- Two of these side plates hold a pair of load rollers under the tip of a truck's leg. The pair rocks about a pin to follow the floor.
- Datum: the pin's axis, 52 mm above the floor. The pin is 20 mm in diameter.
- Roller axles: ends 16 mm in diameter, 52 mm before and behind the pin and 12 mm below it. The rollers are 80 mm in diameter.
- Across: rollers and their play take 55 mm; the leg's cheeks stand 72 mm apart inside.
- An 8 mm pin reaches in from each cheek, level with the rocking pin and 28 mm to one side of it. It must stop the rocking at about 7° each way, enough for a 13 mm step.
- Load: 9.1 kN on the pair.
- Keep at least 10 mm off the floor when rocked, and below 85 mm.
- A fitter must be able to take the rollers out with hand tools.
- 240 a year, indoors.

The cheeks leave (72 − 55)/2 = 8.5 mm for each plate. I take 8 mm S355, which keeps 0.5 mm of running play.

Each plate carries 4.55 kN. On the 20 mm pin that is 4,550/(20 x 8) = 28 MPa of bearing pressure. Half of it at 52 mm bends the section through the pin hole, 52 mm high, at about 40 MPa.

The stop needs no extra piece. A 15 mm hole round the 8 mm pin leaves 3.5 mm all round, and 3.5/28 is 7.2°.

The outline is highest over the pin, where the bending is greatest, and slopes down to the ends. Its underside is 22 mm above the floor when level. All corners have a 12 mm radius.

The plate is laser-cut flat, and the pin and axle holes are reamed. The axles only slip in, so the rollers come apart by hand. Zinc plating protects the plate without filling the holes as paint would.

The part in CadQuery (millimetres):

```python
"""Bogie plate."""

import cadquery as cq

BOGIE_Z = 52
BOGIE_HALF = 52
BOGIE_T = 8
ROCK_PIN_R = 28
ROCK_HOLE_D = 15
LOAD_ROLLER_D = 80
AXLE_END_D = 16
PIN_D = 20
SIDES = (1, -1)


def mirrored(points):
    """The right half of an outline, followed by its left half."""
    return [*points, *((-x, y) for x, y in reversed(points))]


axles = [(i * BOGIE_HALF, LOAD_ROLLER_D / 2 - BOGIE_Z) for i in SIDES]
plate = (
    cq.Workplane("XY")
    .polyline(mirrored([(BOGIE_HALF + 18, -30), (BOGIE_HALF + 18, 4), (25, 22)]))
    .close()
    .extrude(BOGIE_T)
    .edges("|Z")
    .fillet(12)
    .faces(">Z")
    .workplane(origin=(0, 0, 0))
    .circle(PIN_D / 2)
    .pushPoints(axles)
    .circle(AXLE_END_D / 2)
    .moveTo(-ROCK_PIN_R, 0)
    .circle(ROCK_HOLE_D / 2)
    .cutThruAll()
)

result = plate
```
